A small stop ring for a pool cleaner's neck, 30,000 a year. It has two jobs: to give the hand nut a definite end to its travel, and to carry the lower end of a free-turning wheel hub.

Stations s are along the neck's axis.
- Neck: 54 mm outside diameter.
- Collar below: flat top at s = 232, 66.4 mm across. It is backed by a solid flange only out to 62 mm across.
- Nut above: lower face at s = 238, from 55.7 to 60 mm across, tightened by hand.
- Wheel hub: lower end at s = 238.7, 65.6 mm across, with a bevelled bore 62.4 mm wide at the end face. It turns slowly under a light load.

The owner takes the ring off when servicing the cleaner, so it must lift off freely. Pool water is the only lubricant.

The nut needs a hard stop and the hub a slippery one, so the ring is acetal, injection moulded in a two-plate tool.

It slides over the neck with 0.2 mm of radial play and fills the 6 mm between collar and nut. It is drawn 0.03 mm over that height, to stand for the squeeze of a hand-tight nut. The nut runs down its thread until it meets the ring, so it also nips one that is moulded a little low, and the ring doesn't rattle.

A solid ring would be a thick lump of acetal that sinks as it cools. The section is an L instead: a 2 mm top plate on an outer leg. The leg stands on the collar between 58.8 and 62 mm across, right over the solid flange, and the nut's outer edge presses on the plate above it.

The outside is 65 mm. Its flat top reaches 63.8 mm across, so the hub's end face has a narrow band to run on, about 0.7 mm wide. That is enough for the light load. The band's width hardly alters the drag, which the light load and the slippery acetal keep low.

The part in CadQuery (millimetres):

```python
"""Neck ring. The grey ring on which the nut bottoms and the wheel's hub runs."""

import cadquery as cq

NECK_TO = 232
THREAD_D = 54
COLLAR_R = 31
NUT_FROM = 238
NECK_RING_R, NECK_RING_NIP = 32.5, 0.03  # the nut, hand tight, squeezes the ring against the neck's collar by the nip


def turned(*points):
    """A solid of revolution about z from (radius, height) corners."""
    return cq.Workplane("XZ").polyline(points).close().revolve(360, (0, 0), (0, 1))


bore, middle = THREAD_D / 2 + 0.2, (NECK_TO + NUT_FROM) / 2
ring = turned((bore + 2.2, NECK_TO), (COLLAR_R, NECK_TO), (NECK_RING_R - 0.6, NECK_TO + 0.9), (NECK_RING_R - 0.5, middle), (NECK_RING_R, middle), (NECK_RING_R - 0.05, NUT_FROM - 0.6),
              (NECK_RING_R - 0.6, NUT_FROM + NECK_RING_NIP), (bore, NUT_FROM + NECK_RING_NIP), (bore + 0.05, NUT_FROM - 2), (bore + 2.1, NUT_FROM - 2))

result = ring
```
